- Catches fat under a roasting meat stack and pours it into a tray in front. Datum: the spit axis; heights from the stand.
- Frame, covers and screw heads leave 304 mm to the left and 342 mm to the right.
- The tray's back wall is 61 mm in front of the axis, 131 high.
- Front supports: two 10 mm pegs, 34 mm in front, tops at 143. Their inner ends are 266 mm to the left and 300 mm to the right.
- Rear supports: two posts, 113 mm behind and 95 mm to each side, tops at 153.5.
- A 75 mm collar round the spit's bearing housing is welded into the pan.
- A second pan behind rests on this one; its underside is at 154.4, 106 mm behind the axis. Burner slide rods start at 123 mm, and the plates that hold them at 120 mm, from a height of 188 up; the heads of their screws reach forward to 112 mm, at a height of 230 and more.
- Side walls are welded to both ends, flat but for a brim on the left one, which leans 9.5 mm outward.
- For the daily wash the rear pan and the spit's 90 mm hub, which sits over the collar, are taken off first. Then this pan is lifted 62 mm, off the spit's shaft, and drawn out forward, all without tools. 150 a year.

Fat has to run forward by itself, so the floor falls 1.8° toward the tray, about 5 mm over its length. At the front it turns down into a lip, 13 mm inside the tray's back wall and 2 mm above it. Fat drips into the tray, and the tray can still be tipped and drawn out in front.

The pan is one folded sheet of 1 mm stainless 304, light enough to lift and simple to wash. It is 620 mm wide, which leaves 10 mm on the left and 16 mm on the right. The left wall's brim takes 9.5 mm of those 10, so the sheet can't grow to that side.

At the back the sheet climbs a short ramp to a 12 mm ledge. The ledge lies on the posts and carries the rear pan's edge, so fat from there runs down onto this floor. It ends 5 mm before the slide rods, but only 2 mm before the plates that hold them, which it passes as it is lifted. With the pan lifted 62 mm, the ledge is still 13 mm below the heads of their screws, so the pan comes out forward.

A 75.2 mm hole takes the collar. The sheet is laser cut and its edges are brushed for the hands that wash it.

The model, in build123d:

```python
"""Drip pan. The front pan ends before the burner's slide, so that it lifts straight off the spit's shaft."""

import math
from build123d import *

Z = Vector(0, 0, 1)
CUT = Mode.SUBTRACT
ON_BASE = (Align.CENTER, Align.CENTER, Align.MIN)
EDGE_BREAK, SMALL_HOLE = 0.2, 13  # brushed onto the cut edges of the large panels; on smaller holes it isn't drawn
PAN_X = (-294, 326)
PAN_COLLAR = (75, 1.5)
PAN_LIP, PAN_FALL = [(-75, 133), (-75, 139), (-66, 142)], 1.8
PAN_RAMP, PAN_REAR, PAN_UPSTAND, PAN_LEDGE = 97, 106, 7, 12
REAR_PAN_FALL = 1.5


def side(x):
    return Plane.YZ.offset(x)


def seats(way, points):
    """Places whose z points along way."""
    return [Plane(origin=p, z_dir=way).location for p in points]


def polar(r, degrees):
    return (r * math.cos(math.radians(degrees)), r * math.sin(math.radians(degrees)))


def pan_level(y):
    """The underside of the front pan."""
    return PAN_LIP[-1][1] + (y - PAN_LIP[-1][0]) * math.tan(math.radians(PAN_FALL))


def rear_pan_level(y):
    return pan_level(PAN_REAR) + PAN_UPSTAND + (y - PAN_REAR) * math.tan(math.radians(REAR_PAN_FALL))


def under_rear_pan(ys, t):
    """The underside of a ledge that the rear pan lies on."""
    return [(y, rear_pan_level(y) - t / math.cos(math.radians(REAR_PAN_FALL))) for y in ys]


def outline(points):
    """A sketch through (u, v) or (u, v, corner radius)."""
    with BuildSketch() as sketch:
        Polygon(*[p[:2] for p in points], align=None)
        for u, v, r in [p for p in points if len(p) == 3]:
            fillet(sketch.vertices().sort_by_distance((u, v, 0))[0], r)
    return sketch.sketch


def folded(points, t, r=None):
    """The section of a folded strip: its metal lies left of the path, its inside radius is r."""
    path, r = [Vector(p) for p in points], r or t
    lefts = [Z.cross(b - a).normalized() for a, b in zip(path, path[1:])]
    near, far = [], []
    for k, p in enumerate(path):
        a, b = lefts[max(k - 1, 0)], lefts[min(k, len(lefts) - 1)]
        q = p + (a + b) * (t / (1 + a.dot(b)))
        radii = [(), ()] if k in (0, len(lefts)) else [(r + t,), (r,)] if a.cross(b).Z > 0 else [(r,), (r + t,)]
        near.append((p.X, p.Y, *radii[0]))
        far.append((q.X, q.Y, *radii[1]))
    return outline(near + far[::-1])


def prism(plane, sketch, depth, mode=Mode.ADD):
    extrude(plane * sketch, amount=abs(depth), dir=plane.z_dir * math.copysign(1, depth), mode=mode)


def bore(places, d, depth, start=0):
    """Holes from start to depth under each place."""
    with Locations(*[p * Pos(0, 0, -depth) for p in places]):
        Cylinder(d / 2, depth - start, align=ON_BASE, mode=CUT)


def break_edges(panel, size, least=SMALL_HOLE):
    """Chamfers the cut edges of a sheet or tube piece on both its sides, but for holes under the least size."""
    if not size:
        return
    beside, wedges, wall = {}, [], 2 * panel.part.volume / panel.part.area
    for face in panel.faces():
        for edge in face.edges():
            beside.setdefault(edge, []).append(face)
    for edge, faces in beside.items():
        corner = edge @ 0.5
        m, n = faces[0].normal_at(corner), faces[-1].normal_at(corner)
        if m.dot(n) > 0.4:
            continue
        section = Face(Wire.make_polygon([corner + size * (m - 2 * n), corner + size * (n - 2 * m), corner + size * (m + n)]))
        if edge.geom_type == GeomType.LINE and edge.length > 1.4 * wall:  # shorter ones run through the sheet
            wedges.append(Solid.extrude(section.translate(edge @ 0 - corner), edge @ 1 - edge @ 0))
        elif edge.geom_type == GeomType.CIRCLE and not (edge.is_closed and 2 * edge.radius < least):
            axis, angle = Axis(edge.arc_center, edge.normal()), math.degrees(edge.length / edge.radius)
            wedges.append(Solid.revolve(section.rotate(axis, -angle / 2), angle, axis))
    add(wedges, mode=CUT)


edge_break = EDGE_BREAK

with BuildPart() as pan:
    ledge = under_rear_pan((PAN_REAR, PAN_REAR + PAN_LEDGE), 1)
    prism(side(PAN_X[0]), folded([*PAN_LIP, (PAN_RAMP, pan_level(PAN_RAMP)), *ledge], 1), PAN_X[1] - PAN_X[0])
    bore(seats((0, *polar(1, PAN_FALL - 90)), [(0, 0, pan_level(0))]), PAN_COLLAR[0] + 0.2, 2, -2)
    break_edges(pan, edge_break)

result = pan.part
```
